Inside a busway shell, this part ends a 2 mm steel core channel, 44 mm wide and 30 mm deep, and links it to the guards and a lug at the joint. Taking the channel's back as height zero and its end as length zero, the shell is 100 mm wide and 54 mm high inside, and a rubber seal needs an even 4 mm gap between the shell and a wall at length zero; the lug and guards bolt on at length 53 mm with two M6 threads, 35 mm either side of centre and 21 mm high, and the lug's top flange hooks back over the part at 37 mm. It must conduct earth current and stand up in a fire, no lifting load reaches it, and production is 4,000 a year.

Two walls on a common base, 53 mm long overall, make a U, bent twice from one laser-cut blank. I use 2 mm S355, the same thickness as the channel, so the weld joins equal sheets; the bends have a 3 mm inside radius.

The tall wall is 92 mm wide and 50 mm high, which leaves the seal its 4 mm on both sides and above. It also shuts the open end of the channel. The short wall stops at 33 mm, 4 mm under the lug's flange, and so clears the lug's inside bend.

Two 6 mm holes in the short wall take clinch studs, drilled to size because the press fit depends on them. Studs need no spanner behind the wall. The block is coated once it is welded to its channel, with the studs' threads and the short wall's outside face masked: the lug takes its earth current through that face, and paint would insulate it.

CAD program (CadQuery, mm):

```python
"""End block."""

import cadquery as cq

LENGTH = 2600  # over the bar ends
SHELL_T = 2.5  # sheet
BODY_H = 275
SIDE_H = BODY_H - 2 * SHELL_T
BAR_H = 150
WRAP_T = 1  # ten layers of mica tape
EDGE_MICA_T = 3
PAD_ROOM = 2
CORE_T, CORE_R = 2, 3  # sheet and inside bend radius
CORE_H = BAR_H + 2 * (WRAP_T + EDGE_MICA_T + PAD_ROOM)
LINING_L, LINING_W = 2200, 100
GUARD_L = 142
GUARD_X = LENGTH / 2 - GUARD_L
LUG_HOLE_Y = 35
SEAL_H = (SIDE_H - CORE_H) / 2
SEAL_WALL = 4
SEAL_LIP = 3
CHANNEL_L = LINING_L + 2 * SEAL_LIP
BLOCK_L, BLOCK_W = GUARD_X - CORE_T - CHANNEL_L / 2, LINING_W - 2 * SEAL_WALL
BLOCK_H, BLOCK_LEG = SEAL_H - SEAL_WALL, 33
THREAD = 6
STUD_Z = 102


def both(size):
    return -size, size


# the tall leg shuts the shell's end, the short one carries the lug and guards
bend = CORE_R + CORE_T  # outside bend radius
block = (
    cq.Workplane("XZ")
    .moveTo(0, BLOCK_H)
    .lineTo(0, bend)
    .tangentArcPoint((bend, 0), relative=False)
    .lineTo(BLOCK_L - bend, 0)
    .tangentArcPoint((BLOCK_L, bend), relative=False)
    .lineTo(BLOCK_L, BLOCK_LEG)
    .lineTo(BLOCK_L - CORE_T, BLOCK_LEG)
    .lineTo(BLOCK_L - CORE_T, bend)
    .tangentArcPoint((BLOCK_L - bend, CORE_T), relative=False)
    .lineTo(bend, CORE_T)
    .tangentArcPoint((CORE_T, bend), relative=False)
    .lineTo(CORE_T, BLOCK_H)
    .close()
    .extrude(BLOCK_W / 2, both=True)
)

block = (
    block.copyWorkplane(cq.Workplane("YZ", origin=(BLOCK_L, 0, 0)))
    .pushPoints([(y, STUD_Z - CORE_H / 2) for y in both(LUG_HOLE_Y)])
    .hole(THREAD, CORE_T)
)

result = block
```
